On a gearbox's output shaft, a bevel wheel must be kept 10 mm from the taper roller bearing beside it. Both sit on the shaft, whose bearing seat measures 50.025 mm and runs through the gap; the wheel's hub face is 66 mm across and the bearing cone's back face about 62 mm. The spacer turns with them at 151 rpm in oil and passes on the thrust of gear and belt, up to about 15 kN at peak torque. We need 1,200 a year.

The part only carries thrust between two flat faces, so a plain ring is enough. It is turned from C45 tube, parted off and faced to 10 mm.

The bore is 50.2 mm. That clears the ground seat by 0.175 mm, so the ring slides on by hand. The outside is 60 mm, which keeps it inside both the 66 mm hub and the 62 mm cone face and off the bearing's cage.

Chamfers of 0.5 mm on all edges keep burrs out of the joint. Against the wheel, whose bore is chamfered too and has a keyway, about 420 mm² of flat face bears, so 15 kN gives 36 MPa. C45 needs no hardening for that.

CAD program (CadQuery, mm):

```python
"""Wheel spacer."""

import cadquery as cq

LEAD_IN = 0.5
OUTPUT_INNER_Y = 45
BEVEL_BACK = 35
OUTPUT_BEARING = (50, 80, 20, 20, 15.5)  # 32010
HOLLOW_SHOULDER_D = 58

result = (
    cq.Workplane("XY")
    .circle((HOLLOW_SHOULDER_D + 2) / 2)
    .circle((OUTPUT_BEARING[0] + 0.2) / 2)
    .extrude(OUTPUT_INNER_Y - BEVEL_BACK)
    .edges("%CIRCLE")
    .chamfer(LEAD_IN)
)
```
